Background: in an air gripper, a sliding arm of glass-filled polyamide moves each steel jaw by an upright pin. Heights are from the arm's top face.

- The arm can take a hole 4 mm in diameter and up to 11 mm deep. The pin must not turn or work loose in it.
- The jaw has a slot 4.03 mm wide, with hardened walls, at 50° to the jaw's travel and 40° to the arm's. Its mouth is at 0.5 mm and its roof at 3.2 mm. The top 0.5 mm of the walls is a rounded root.
- The arm pushes with up to 126 N along its own travel, in either direction, and the pin slides along the slot at every stroke.
- Greased, 5 to 60 °C, for 5 million cycles.
- 10,000 pins a year.

The slot wall turns 126 N into 126 / cos 50° = 196 N on the pin. Sliding under that load on a hardened wall calls for a hard, smooth pin, so I turn it from 100Cr6, harden it and grind the 4 mm head.

The head stands 2.6 mm high, 0.6 mm under the roof and just below the rounded root. With its 0.2 mm chamfer it bears on the wall from 0.5 to 2.4 mm, a length of 1.9 mm. The wall is flat, so the round head touches it only along a line. By Hertz, with a radius of 2 mm and an effective modulus of 115,000 MPa for steel on steel, the pressure peaks at √(196 × 115,000 / (π × 1.9 × 2)) = 1,370 MPa. A hardened wall that yields at 1,300 MPa first gives under a line contact at about 1.7 × 1,300 = 2,200 MPa, so it is not dented. That says nothing of wear, and the pressure is high for sliding: a greased pin and jaw must still run 5 million cycles at full load before the series.

The polyamide is the weaker side. A shank 10 mm deep spreads the push and its tipping moment to about 24 MPa at the hole's mouth. The shank is 4.03 mm over a fine straight knurl, which bites when pressed in and stops the pin turning. A small chamfer at the bottom leads it into the hole.

The model, in CadQuery:

```python
"""Drive pin. The ground head runs in the jaw's slot, and the shank stops on the floor of its hole."""

import cadquery as cq

DRIVER_TOP = 39.7
PIN_D = 4
PIN_TOP = 42.3
PIN_SHANK = 10
PIN_CHAMFER = 0.2
PRESS = 0.03

# The shank's straight knurl, which bites into the polyamide, is drawn plain
shank, head, top = (PIN_D + PRESS) / 2, PIN_D / 2, PIN_TOP - DRIVER_TOP

# A solid of revolution about Z, from (radius, z) corners
result = (
    cq.Workplane("XZ")
    .polyline([
        (0, -PIN_SHANK),
        (shank - PIN_CHAMFER, -PIN_SHANK),
        (shank, PIN_CHAMFER - PIN_SHANK),
        (shank, 0),
        (head, 0),
        (head, top - PIN_CHAMFER),
        (head - PIN_CHAMFER, top),
        (0, top),
    ])
    .close()
    .revolve(360, (0, 0, 0), (0, 1, 0))
)
```
